- Outer skin of a prosthetic thumb between root and tip joint. It covers the drive and carries the tip.
- Datum: the base pin, on the motor's axis; y toward the palm, z up the thumb (mm).
- Inside: housing 12.4 wide, back at y 6.2; its head and gear plate, 15.7 wide, from z 29 to 41.5 and from y -3.8 forward to y -18.4, with two facets and a ridge in front like the sleeve's; gear wheel 14.8 diameter on an axis at y -9.8, z 45 to 47.5, with a nut 6.4 across corners, and the screw's end reaching z 48.6.
- A 0.9 thick link runs up one side at x 6.4 to 7.3, near y 0, and on to the tip.
- Housing has M1.6 threads in faces at x ±7.85, y -5.9, z 32.1.
- Tip joint at y -5.5, z 54.5: two bushes, 4 outside, 3.6 long, end to end; the tip's cheeks are 7.4 apart.
- A rubber cuff grips it up to about z 30.
- 50 N on the thumb's tip, knocks, rain.
- 500 a year.

A thin closed shell with a lug on top would be mostly chips if milled, so it is investment cast in A356, with walls of 1.15 mm when finished. The metal is fed through the lug, its heaviest part, and the lug is then reamed.

The contents set the plan. Flat sides 18.2 mm apart leave the link its passage beside the housing. In front, two facets meet in a ridge and clear the gear wheel by about 0.55 mm. The whole is 27 mm deep and starts at z 20, so the cuff has 10 mm to hold.

The housing's head has only 0.1 mm of room on each side, 15.7 mm in 15.9. An ordinary casting can stray by about 0.2 mm over that width, so a sleeve cast to size might not go on. Its inside is therefore cast 0.3 mm tight all round, with walls of 1.45 mm, and milled to size from the foot. This allowance runs right up to the deck: if the room widened above the head, the core of the wax die could not be drawn out. The tightest inner corner, 2.85 mm in radius, lets in a 5 mm cutter, which must reach 28 mm deep.

A 1.1 mm deck closes the top at z 49.2. The wheel's nut would touch it, so a small dome clears it and the screw's end by at least 0.3 mm without raising the whole deck. A slot beside it, 2 by 6.4 mm, lets the link through. Left open, it would also let rain in on the gears and the motor. So a flap of nitrile rubber, 0.5 mm thick and about 4 by 8 mm, is glued over it, to the deck on three sides and by its edge to the rim on the outer side, where the slot leaves no deck. Its slit is 4.5 mm long, as the link's 4.4 mm eye must pass through when the sleeve is put on. The tip's cheeks clear the flap by 0.6 mm. It sheds rain, but wouldn't keep water out if the hand were dipped.

The lug is 7 mm wide, so the bushes stand 0.1 mm proud on each side. A 2.4 mm thick rib runs forward from it along the deck. Two 1.8 mm side holes take the screws.

The part in build123d (millimetres):

```python
"""Thumb sleeve."""

import math
from functools import cache
from build123d import *

THUMB_JOINT = (-5.5, 54.5)
BUSH_D = 4
LEAD_IN = 0.3
THUMB_LINK_X = 6.35
THUMB_DRIVE_Z = 40
MODULE = 0.4
PINION_TEETH = 13
WHEEL_TEETH = 36
CENTRES = MODULE * (PINION_TEETH + WHEEL_TEETH) / 2
POST_HALF = 3.5
ROOT_R = 0.6
SLEEVE_R, SLEEVE_RIDGE, SLEEVE_CORNER, SLEEVE_WALL, SLEEVE_Z = 9.1, 4, (2.6, 1, 6.5), 1.15, (20, 48.1, 49.2, 49.9)   # foot, deck's underside, deck, rim
NUT_DOME = (7.6, 48.9, 50)         # in the deck, over the wheel's nut: bore, ceiling, top
SLEEVE_STOCK = 0.3                 # cast on the inside, and milled off
SLEEVE_SCREW = (3.9, 7.9)
THUMB_LUG_R = 3.6
CLEAR = {1.6: 1.8, 2: 2.2, 2.5: 2.7, 3: 3.4, 4: 4.5}
CUT = Mode.SUBTRACT
SIDE = Plane.YZ
PLAN = Plane.XY
X = Vector(1, 0, 0)
Z = Vector(0, 0, 1)


def polar(r, angle, about=(0, 0)):
    return about[0] + r * math.cos(math.radians(angle)), about[1] + r * math.sin(math.radians(angle))


def bearing(a, b):
    return math.degrees(math.atan2(b[1] - a[1], b[0] - a[0]))


def closed(runs):
    """A face from points and three-point arcs, joined by lines."""
    edges = []
    for run, after in zip(runs, runs[1:] + runs[:1]):
        if len(run) == 3:
            edges.append(Edge.make_three_point_arc(*run))
        if math.dist(run[-1], after[0]) > 1e-6:
            edges.append(Edge.make_line(run[-1], after[0]))
    return Face(Wire(edges))


def outline(*corners):
    """A sketch through corners (x, y) or (x, y, radius)."""
    runs = []
    for before, corner, after in zip(corners[-1:] + corners[:-1], corners, corners[1:] + corners[:1]):
        at, r = corner[:2], corner[2] if len(corner) > 2 else 0
        a, b = bearing(at, before), bearing(at, after)
        half = ((b - a + 180) % 360 - 180) / 2
        leg, rise = r / abs(math.tan(math.radians(half))), r / abs(math.sin(math.radians(half))) - r
        runs.append([polar(leg, a, at), polar(rise, a + half, at), polar(leg, b, at)] if r else [at])
    return closed(runs)


def belt(*discs):
    """A sketch drawn tight round discs (x, y, radius), anticlockwise; a negative radius is a hollow."""
    ways = [bearing(a, b) + math.degrees(math.asin((a[2] - b[2]) / math.dist(a[:2], b[:2]))) for a, b in zip(discs, discs[1:] + discs[:1])]
    runs = []
    for (x, y, r), come, go in zip(discs, ways[-1:] + ways[:-1], ways):
        sweep = (go - come) % 360 - (360 if r < 0 else 0)
        runs.append([polar(r, come - 90 + sweep * k / 2, (x, y)) for k in range(3)] if r else [(x, y)])
    return closed(runs)


def rect(x0, x1, y0, y1, r=0):
    return outline((x0, y0, r), (x1, y0, r), (x1, y1, r), (x0, y1, r))


def pad(sketch, plane, start, end, mode=Mode.ADD):
    """Extrudes a sketch between two offsets of a plane."""
    extrude(plane.offset(start) * sketch, amount=end - start, dir=plane.z_dir, mode=mode)


def rod(at, way, d, length, mode=Mode.ADD):
    add(Solid.make_cylinder(d / 2, length, Plane(origin=at, z_dir=way)), mode=mode)


def hole(at, way, d, depth):
    rod(at, way, d, depth, CUT)


def cross_hole(at, d):
    """Right through, along x."""
    hole((-20, *at), X, d, 40)


def cone(at, way, d0, d1, length):
    return Solid.make_cone(d0 / 2, d1 / 2, length, Plane(origin=at, z_dir=way))


def pin_hole(at, d, *faces):
    """A cross hole with a lead-in on the faces at these x."""
    cross_hole(at, d)
    for x in faces:
        add(cone((x, *at), X * -x, d + 2 * LEAD_IN, d, LEAD_IN), mode=CUT)


def sleeve_plan(inset=0):
    """Flat sides, and two facets that meet in a ridge before the wheel."""
    x, y, r = SLEEVE_CORNER
    front = [(*polar((SLEEVE_R - edge) / math.cos(math.radians(30)), angle, (0, -CENTRES)), edge - inset) for angle, edge in ((210, r), (270, SLEEVE_RIDGE), (330, r))]
    return belt(*front, (x, y, r - inset), (-x, y, r - inset))


def sleeve_lug():
    y, deck = THUMB_JOINT[0], SLEEVE_Z[2]
    return belt((y - THUMB_LUG_R - 1, deck, 0), (y + THUMB_LUG_R, deck, 0), (*THUMB_JOINT, THUMB_LUG_R))


def sleeve_horn():
    deck = SLEEVE_Z[2]
    return outline((-16, deck), (THUMB_JOINT[0], deck), (THUMB_JOINT[0], deck + 3.4), (-14.5, deck + 3.4, 2))


def sleeve_room():
    """What is milled out under the deck, with a rounded corner."""
    foot, under = SLEEVE_Z[:2]
    room = Solid.extrude(PLAN.offset(foot) * sleeve_plan(SLEEVE_WALL), Z * (under - foot))
    return room.fillet(ROOT_R, [e for e in room.edges() if e.center().Z > under - 0.01])


@cache
def sleeve_casting():
    """The bare metal of the thumb: a sleeve over its drive, with the tip's lug on its deck."""
    (foot, under, deck, rim), (dome, ceiling, top) = SLEEVE_Z, NUT_DOME
    with BuildPart() as part:
        pad(sleeve_plan(), PLAN, foot, rim)
        pad(sleeve_plan(SLEEVE_WALL + SLEEVE_STOCK), PLAN, foot, under, CUT)
        pad(sleeve_plan(SLEEVE_WALL), PLAN, deck, rim, CUT)
        fillet([e for e in part.edges().filter_by(Plane.XY) if under - 0.01 < e.center().Z < deck + 0.01], ROOT_R)
        pad(sleeve_lug(), SIDE, -POST_HALF, POST_HALF)
        pad(sleeve_horn(), SIDE, -1.2, 1.2)
        add(cone((0, -CENTRES, deck), Z, dome + 3, dome + 1.4, top - deck))
        hole((0, -CENTRES, under), Z, dome, ceiling - under)
        pad(sleeve_plan(SLEEVE_WALL) & rect(THUMB_LINK_X - 0.4, 10, -3, 3.4), PLAN, under - 1, rim, CUT)   # for the link; a slit rubber flap is glued over it
    return part.part


with BuildPart() as part:
    add(sleeve_casting())
    add(sleeve_room(), mode=CUT)
    pin_hole(THUMB_JOINT, BUSH_D, POST_HALF, -POST_HALF)
    cross_hole((SLEEVE_SCREW[0] - CENTRES, THUMB_DRIVE_Z - SLEEVE_SCREW[1]), CLEAR[1.6])

result = part.part
```
